On a robot arm's shoulder, this part holds the input shaft of a strain wave gear and the motor that drives it by belt. Heights count outward from the gear ring's face, positions from the shaft's axis. The ring is 110 mm across, with a 90 mm spigot 1.8 mm high and twelve M5 holes on a 100 mm circle. The 12 mm shaft runs in two bearings 12 x 21 x 5, at 3 to 13 mm. A retaining ring, 40 mm across and 2.5 mm thick, holds them from the gear's side with three M3 screws on a 30 mm circle, against a pull of 130 N. The pulley starts at 14.5 mm and the belt at 16 mm. The motor, 42 mm in diameter, lies 87 mm below the shaft. Its 73 x 52 x 5 mm mount rests at 9 mm, slides 2 mm each way toward the shaft and is held by M4 screws at 58 x 30 mm. The belt transmits 84 N. A cover leaves a radius of 55.6 mm. Sixty a year.

Everything here has to line up with the gear, so the spigot's seat and the bearing bore are cut in one set-up, in a 6061-T6 plate milled from both sides.

The plate is 14 mm thick, which leaves 0.5 mm to the pulley. From the gear's side come a 90 mm seat 2 mm deep, a recess for the retaining ring, and a 20.98 mm bore for the two bearings. The bore ends in a 1 mm lip of 19 mm bore, so the bearings are held between lip and ring.

The top is round, with a 55 mm radius inside the cover. A 70 mm wide tongue reaches down to the motor. There the outer face is cut back by 5 mm over a height of 59 mm, so the mount can slide and lies flush. The 48 mm opening leaves the motor 1 mm at each end of its travel. The M5 heads are sunk 6 mm deep, clear of the belt.

The part in CadQuery (millimetres):

```python
"""Drive plate. The gear ring's face lies at z = 50, +z points outward, and the motor lies toward -y."""

import math
import cadquery as cq

CLEAR = {2.5: 2.9, 3: 3.4, 4: 4.5, 5: 5.5, 6: 6.6}  # clearance holes, ISO 273
LEAD = 0.5  # lead-in chamfer
SNUG = 0.02  # what an N7 seat lies under its size


def circle_of(diameter, count, start=0.0):
    """Places on a bolt circle."""
    return [(diameter / 2 * math.cos(math.radians(start + 360 * k / count)), diameter / 2 * math.sin(math.radians(start + 360 * k / count))) for k in range(count)]


def grid(us, vs):
    return [(u, v) for u in us for v in vs]


def both(half, middle=0.0):
    return (middle - half, middle + half)


def about(centre, spots):
    return [(centre[0] + u, centre[1] + v) for u, v in spots]


YOKE_R = 55
SHOULDER_HOLES, SHOULDER_SPIGOT = circle_of(100, 12, 15), 90
DRIVE_PLATE, INPUT_BEARING, GEARMOTOR_FACE, GEARMOTOR_WAY = (50, 64), (12, 21, 5), 59, 48
INPUT_RACES, INPUT_SHOULDER = both(INPUT_BEARING[2], 58), 19  # the two bearings' span, and the bore of what holds their outer rings at each end
INPUT_RETAINER, INPUT_RETAINER_HOLES = (40, 2.5), circle_of(30, 3, 90)
MOUNT_HALF, MOUNT_HOLES, MOUNT_TRAVEL = (35, 26), grid(both(29), both(15)), 2  # the gearmotor's mount slides this far each way, to tension the belt
BELT_PITCH = 5
BELT_TEETH = 59
PULLEY_TEETH = (30, 18)
PULLEY_R = [teeth * BELT_PITCH / (2 * math.pi) for teeth in PULLEY_TEETH]
BELT_SPAN = (BELT_TEETH - sum(PULLEY_TEETH) / 2) * BELT_PITCH
BELT_CENTRES = (BELT_SPAN + math.sqrt(BELT_SPAN**2 - 8 * (PULLEY_R[0] - PULLEY_R[1]) ** 2)) / 4

inner, outer = DRIVE_PLATE
motor, (wide, high) = (0, -BELT_CENTRES), MOUNT_HALF
foot = motor[1] - high - 3

# outline
plate = (
    cq.Workplane("XY", origin=(0, 0, inner))
    .circle(YOKE_R)
    .extrude(outer - inner)
    .union(
        cq.Workplane("XY", origin=(0, foot / 2, inner))
        .rect(2 * wide, -foot)
        .extrude(outer - inner)
    )
    .edges("|Z")
    .filter(lambda edge: abs(edge.Center().x) < YOKE_R - 1)
    .fillet(7)
)

# recess for the gearmotor's mount
plate = plate.cut(
    cq.Workplane("XY", origin=(0, motor[1], GEARMOTOR_FACE))
    .rect(2 * YOKE_R, 2 * (high + MOUNT_TRAVEL + 1.5))
    .extrude(outer - GEARMOTOR_FACE)
)

# spigot, retainer and bearing seats, each with a lead-in
spigot_r = SHOULDER_SPIGOT / 2
retainer_r = (INPUT_RETAINER[0] + 0.5) / 2
bearing_r = (INPUT_BEARING[1] - SNUG) / 2
bore = (
    cq.Workplane("XZ")
    .polyline([
        (0, inner),
        (spigot_r + LEAD, inner),
        (spigot_r, inner + LEAD),
        (spigot_r, inner + 2),
        (retainer_r + LEAD, inner + 2),
        (retainer_r, inner + 2 + LEAD),
        (retainer_r, INPUT_RACES[0]),
        (bearing_r + LEAD, INPUT_RACES[0]),
        (bearing_r, INPUT_RACES[0] + LEAD),
        (bearing_r, INPUT_RACES[1]),
        (INPUT_SHOULDER / 2, INPUT_RACES[1]),
        (INPUT_SHOULDER / 2, outer),
        (0, outer),
    ])
    .close()
    .revolve(360, (0, 0), (0, 1))
)
retainer_holes = (
    cq.Workplane("XY", origin=(0, 0, INPUT_RACES[0]))
    .pushPoints(INPUT_RETAINER_HOLES)
    .circle(3 / 2)
    .extrude(7)
)
plate = plate.cut(bore).cut(retainer_holes)

# gearmotor and shoulder holes
result = (
    plate.faces(">Z")
    .workplane(origin=(0, 0, outer))
    .pushPoints([motor])
    .hole(GEARMOTOR_WAY)
    .pushPoints(about(motor, MOUNT_HOLES))
    .hole(4)
    .pushPoints(SHOULDER_HOLES)
    .cboreHole(CLEAR[5], 9, 6)
)
```
